On a small slide, this part carries the load and links the guide block to the drive nut. Heights are from the block's top. The block is 27 mm wide with M3 threads on a 20 mm square, 3.5 mm deep. The screw axis is at 6 mm. The nut has a 10.2 mm barrel, 12.5 mm long behind a flange 21.6 x 10.5 x 2.5 mm, with 3.8 mm holes 16 mm apart level with the axis; it must shift slightly until tightened. The frame is a channel 28 mm wide, its top at 11 mm. A fixed cover 25 mm wide fills heights 17.5 to 23 mm. Loads take M4 screws at 10 mm pitch and must pass a motor 27 mm high. Thrust of 230 N may act at the load face. End stops 153 mm apart, at ±17 mm and height 15 mm, must leave 95 mm of travel. A 5 x 3 mm magnet faces rearward, 10 mm off the axis. We build 1,500 a year.

The fixed cover runs through the middle, so the load has to be carried on both sides of it. That makes a U with 6 mm cheeks, 2 mm clear of the cover, and a top at 28 mm. I mill it from 6061 bar; the channel and slot are open, so cutters reach everything.

The web is 4.5 mm thick, 0.5 mm above the frame and 1.5 mm below the cover, with the M3 heads sunk flush. Below it, a 27 mm wide foot stands on the block, with an 11 mm slot that gives the nut 0.4 mm each side. The foot starts 4 mm back from the front end, which tucks the nut's flange under the web.

Thrust at the top acts 22 mm above the screw: 230 x 22 / 20 / 2 = 127 N on each loaded block screw. Eight M4 threads, 8 mm deep, leave 1 mm of cheek either side, or 0.5 mm where a shallow recess is cut in one cheek. At 45 mm long it travels 108 mm. The magnet is glued into a 5.1 mm hole.

The model, in CadQuery:

```python
"""Carriage. The block's top, from which the brief measures heights, is at z = 19; x runs rearward from the front end."""

import cadquery as cq

CORE = {2: 1.6, 2.5: 2.05, 3: 2.5, 4: 3.3}
CLEAR = {2: 2.2, 2.5: 2.9, 3: 3.4, 4: 4.5}
SIDES = (-1, 1)
AXIS_Z = 25
SEAT_Z = 6
BLOCK_W = 27
BLOCK_H = 13
BLOCK_PITCH = 20
CARRIAGE_L = 45
CARRIAGE_W = 41
CARRIAGE_TOP = 47
CHEEK_T = 6
FOOT_Z, WEB_Z, WEB_TOP, FOOT_X, BLOCK_X = SEAT_Z + BLOCK_H, 30.5, 35, 4, 23.5
LOAD_PITCH, LOAD_DEPTH, LOAD_DRILLED, LOAD_SINK = 10, 8, 10, 4.6
LOAD_HOLES = [(CARRIAGE_L / 2 + LOAD_PITCH * (i - 1.5), s * (CARRIAGE_W - CHEEK_T) / 2) for s in SIDES for i in range(4)]
BLOCK_HOLES = [(BLOCK_X + a * BLOCK_PITCH / 2, b * BLOCK_PITCH / 2) for a in SIDES for b in SIDES]
BLOCK_SCREW_Z, BLOCK_BORE = 32, 6
RECESS_X, RECESS_Z, RECESS_L, RECESS_W, RECESS_DEPTH = 11, 41, 17.5, 5, 0.5
MAGNET_Y = 10
MAGNET_HOLE = 5.1
MAGNET_T = 3
NUT_SLOT = 11
NUT_PITCH, NUT_THREAD, NUT_DRILLED = 16, 6.3, 7.2
NUT_SCREWS = [(s * NUT_PITCH / 2, AXIS_Z) for s in SIDES]
BELOW = (True, True, False)


def across(x):
    """The plane square to the axis at x; its coordinates are y and z."""
    return cq.Workplane("YZ", origin=(x, 0, 0))


def holes(plane, points, diameter, depth):
    """Cylinders from a plane, against its normal if depth is negative."""
    return plane.pushPoints(points).circle(diameter / 2).extrude(depth, combine=False)


top, foot = cq.Workplane("XY", origin=(0, 0, CARRIAGE_TOP)), across(FOOT_X)

web = (
    cq.Workplane("XY", origin=(CARRIAGE_L / 2, 0, WEB_Z))
    .box(CARRIAGE_L, CARRIAGE_W, CARRIAGE_TOP - WEB_Z, centered=BELOW)
    .cut(
        cq.Workplane("XY", origin=(CARRIAGE_L / 2, 0, WEB_TOP))
        .box(CARRIAGE_L, CARRIAGE_W - 2 * CHEEK_T, CARRIAGE_TOP, centered=BELOW)
    )
)
under = cq.Workplane("XY", origin=((FOOT_X + CARRIAGE_L) / 2, 0, FOOT_Z))
legs = (
    under.box(CARRIAGE_L - FOOT_X, BLOCK_W, WEB_Z - FOOT_Z, centered=BELOW)
    .cut(under.box(CARRIAGE_L - FOOT_X, NUT_SLOT, WEB_Z - FOOT_Z, centered=BELOW))
)
recess = (
    cq.Workplane("XZ", origin=(0, -CARRIAGE_W / 2, 0))
    .center(RECESS_X, RECESS_Z)
    .slot2D(RECESS_L, RECESS_W)
    .extrude(-RECESS_DEPTH)
)

result = (
    web.union(legs)
    .copyWorkplane(top)
    .pushPoints(LOAD_HOLES)
    .cskHole(4, LOAD_SINK, 90, depth=LOAD_DEPTH)
    .cut(recess)
    .cut(holes(top, LOAD_HOLES, CORE[4], -LOAD_DRILLED))
    .cut(holes(top, BLOCK_HOLES, CLEAR[3], -CARRIAGE_TOP))
    .cut(holes(top, BLOCK_HOLES, BLOCK_BORE, BLOCK_SCREW_Z - CARRIAGE_TOP))
    .cut(holes(foot, NUT_SCREWS, 3, NUT_THREAD))
    .cut(holes(foot, NUT_SCREWS, CORE[3], NUT_DRILLED))
    .cut(holes(across(CARRIAGE_L), [(MAGNET_Y, AXIS_Z)], MAGNET_HOLE, -MAGNET_T))
)
```
